- End piece of a parts washer's flexible spout: it shapes the jet that the user scrubs under.
- Screws onto a G1/8 male nipple, 10 mm long with a 6.5 mm bore.
- About 3 litres a minute of water-based cleaner, from a pump with only 1.5 m of head in all; the spout uses much of that.
- Fine grit gets through the filter, so the passage must not narrow below 5 mm.
- Gets knocked against castings and turned by hand to aim it. Its weight hangs on a spout held only by friction.
- 10,000 a year.

Head decides the bore. 3 litres a minute through 5.5 mm leaves at 2.1 m/s and costs 0.23 m. Through 3 mm it would need 2.5 m, more than the pump has. So the jet is soft, and the passage stays above the 5 mm that grit asks for.

The part is round, threaded and small, so it is turned from free-cutting brass C360 and chrome plated. It is drilled, tapped and parted, then turned round for its cone.

The body is 14 mm in diameter, which leaves 2.1 mm of wall outside the G1/8 thread, and 32 mm long, enough to hold between two fingers. The thread is 12 mm deep for the 10 mm nipple, and the 8.8 mm tap drill goes on to 16 mm to give the tap room. The drill's own point leads into the jet bore, so there is no square step to catch grit. The last 14 mm taper to 8 mm at the tip.

The model, in build123d:

```python
"""Nozzle. G1/8 port, with the tap drill's point leading into the jet."""

from math import radians, tan
from build123d import *

G18 = 9.73
NOZZLE_D, NOZZLE_L, NOZZLE_TIP, NOZZLE_CONE, NOZZLE_BORE = 14, 32, 8, 14, 5.5
NOZZLE_THREAD, NOZZLE_CORE, NOZZLE_CORE_L = 12, 8.8, 16


def turned(*profile):
    """A piece revolved about z from (radius, z) points."""
    with BuildPart() as part:
        with BuildSketch(Plane.XZ):
            Polygon(*profile, align=None)
        revolve(axis=Axis.Z)
    return part.part


point = (NOZZLE_CORE - NOZZLE_BORE) / 2 / tan(radians(59))

result = turned((G18 / 2, 0), (NOZZLE_D / 2, 0), (NOZZLE_D / 2, NOZZLE_L - NOZZLE_CONE), (NOZZLE_TIP / 2, NOZZLE_L),
              (NOZZLE_BORE / 2, NOZZLE_L), (NOZZLE_BORE / 2, NOZZLE_CORE_L + point), (NOZZLE_CORE / 2, NOZZLE_CORE_L),
              (NOZZLE_CORE / 2, NOZZLE_THREAD), (G18 / 2, NOZZLE_THREAD))
```
